Design the shell of a wall-side cabinet for air valves; a front frame and a door are made separately. The valves come on a 200 × 250 × 5 mm panel, held 10 mm from the outside of the back at four points, 180 × 230 mm apart. Its tallest unit stands 68 mm off the panel, and tubes arch over the valves.

The cabinet leans back 35° on a sloping steel tab with four 5.5 mm holes, 100 mm apart across and 56 in depth. A filter hangs on the left wall by two M5 screws, 72 mm apart. An M16 air inlet also passes through the left wall; an M40 sleeve gland and an M25 breather pass through the right. Their threads reach up to 20 mm in from the outside.

The frame is 1.5 mm thick, and its front must be 115 mm from the cabinet's back. The room is dry. Twenty a year.

Twenty a year suits a laser-cut blank folded into a tray. I use 1.5 mm DC01, with four sides folded up from the back and the corners welded.

The tray is 250 × 300 mm. That leaves 23.5 mm between the panel and each wall, so the fittings' threads stay clear of the panel. It is 113.5 mm deep, and the frame on its rim brings the front to 115. In front of the tallest unit there remain 115 − 15 − 68 = 32 mm.

The sheet is too thin for threads. The back has four 7.1 mm holes for pressed-in standoffs. The floor has four 6.4 mm holes for M5 clinch nuts, and the left wall two, so every outside screw can be turned from outside alone. The openings for inlet, gland and breather, and an 8 mm drain in the floor, are cut in the flat. The drain is only 12 mm from the back, 5 mm clear of the bend: since the cabinet leans back, water gathers in the rear corner, and there it stands less than 4 mm deep before it runs out. With the drain 40 mm from the back, it would stand about 20 mm deep. The box is powder-coated after welding.

CAD program (build123d, mm):

```python
"""Box body. Its back lies on z = 0 and its top toward +y."""

from build123d import *

CLINCH_HOLE = {4: 5.4, 5: 6.4}
TAB_HOLES = [(x, y) for x in (-50, 50) for y in (16, 72)]  # from the box's back
SHEET_T, SHEET_R, CORNER_GAP = 1.5, 1.5, 0.1
BOX_W = 250
BOX_H = 300
BOX_DEPTH = 115
BOX_RIM = BOX_DEPTH - SHEET_T  # the frame lies on the tray's rim and is welded round its edge
STANDOFF_D = 7.1
STANDOFFS = [(x, y) for x in (-90, 90) for y in (-115, 115)]
DRAIN, DRAIN_AT = 8, (80, 12)  # close to the back, where water gathers as the cabinet leans
INLET_HOLE, INLET_AT = 16.5, (30, 262)  # in the left wall, from the back and from the bottom
OUTLET_THREAD, OUTLET_AT, BREATHER_THREAD, BREATHER_AT = 40, (80, 42), 25, (80, 255)  # in the right wall
FILTER_AT = (52, 152)
FILTER_HOLES = [(-36, 36), (36, 36)]
UP, DOWN = (Align.CENTER, Align.CENTER, Align.MIN), (Align.CENTER, Align.CENTER, Align.MAX)
CUT = Mode.SUBTRACT


def aim(point, way):
    """A place whose z points that way."""
    return Location(Plane(origin=point, z_dir=way))


def on_face(spots, z):
    return [Pos(x, y, z) for x, y in spots]


def bore(places, d, depth):
    """Flat-ended holes, down from each place."""
    with Locations(*places):
        Cylinder(d / 2, depth, align=DOWN, mode=CUT)


def tray(length, width, depth, sides=(0, 90, 180, 270)):
    """Sheet with its floor on z = 0 and its sides folded up; they meet corner to corner."""
    bend = SHEET_R + SHEET_T
    folded = lambda a: bend if a in sides else 0
    with BuildPart(mode=Mode.PRIVATE) as part:
        Box(length - 2 * folded(0), width - 2 * folded(90), SHEET_T, align=UP)
        for angle in sides:
            out, along = (length / 2, width / 2) if angle % 180 == 0 else (width / 2, length / 2)
            neighbour = folded((angle + 90) % 360)
            with BuildSketch(Plane.XZ.rotated((0, 0, angle))):
                with Locations((out - bend, bend)):
                    Circle(bend)
                    Circle(SHEET_R, mode=CUT)
                    Rectangle(bend, bend, align=(Align.MIN, Align.MAX), mode=Mode.INTERSECT)
            extrude(amount=along - neighbour, both=True)
            with Locations(Rot(0, 0, angle) * Pos(out - SHEET_T / 2, 0, bend)):
                Box(SHEET_T, 2 * (along - (SHEET_T + CORNER_GAP if neighbour else 0)), depth - bend, align=UP)
    return part.part


BOX_FLOOR_HOLES = [(x, y, CLINCH_HOLE[5]) for x, y in TAB_HOLES] + [(*DRAIN_AT, DRAIN)]  # x, from the back, diameter
BOX_LEFT_HOLES = [(FILTER_AT[0] + y, FILTER_AT[1] + z, CLINCH_HOLE[5]) for y, z in FILTER_HOLES] + [(*INLET_AT, INLET_HOLE)]  # from the back, from the bottom
BOX_RIGHT_HOLES = [(*OUTLET_AT, OUTLET_THREAD + 0.5), (*BREATHER_AT, BREATHER_THREAD + 0.5)]

with BuildPart() as part:
    add(tray(BOX_W, BOX_H, BOX_RIM))
    bore(on_face(STANDOFFS, SHEET_T), STANDOFF_D, SHEET_T)
    for x, z, d in BOX_FLOOR_HOLES:
        bore([aim((x, -BOX_H / 2, z), (0, -1, 0))], d, SHEET_T)
    for z, y, d in BOX_LEFT_HOLES:
        bore([aim((-BOX_W / 2, y - BOX_H / 2, z), (-1, 0, 0))], d, SHEET_T)
    for z, y, d in BOX_RIGHT_HOLES:
        bore([aim((BOX_W / 2, y - BOX_H / 2, z), (1, 0, 0))], d, SHEET_T)

result = part.part
```
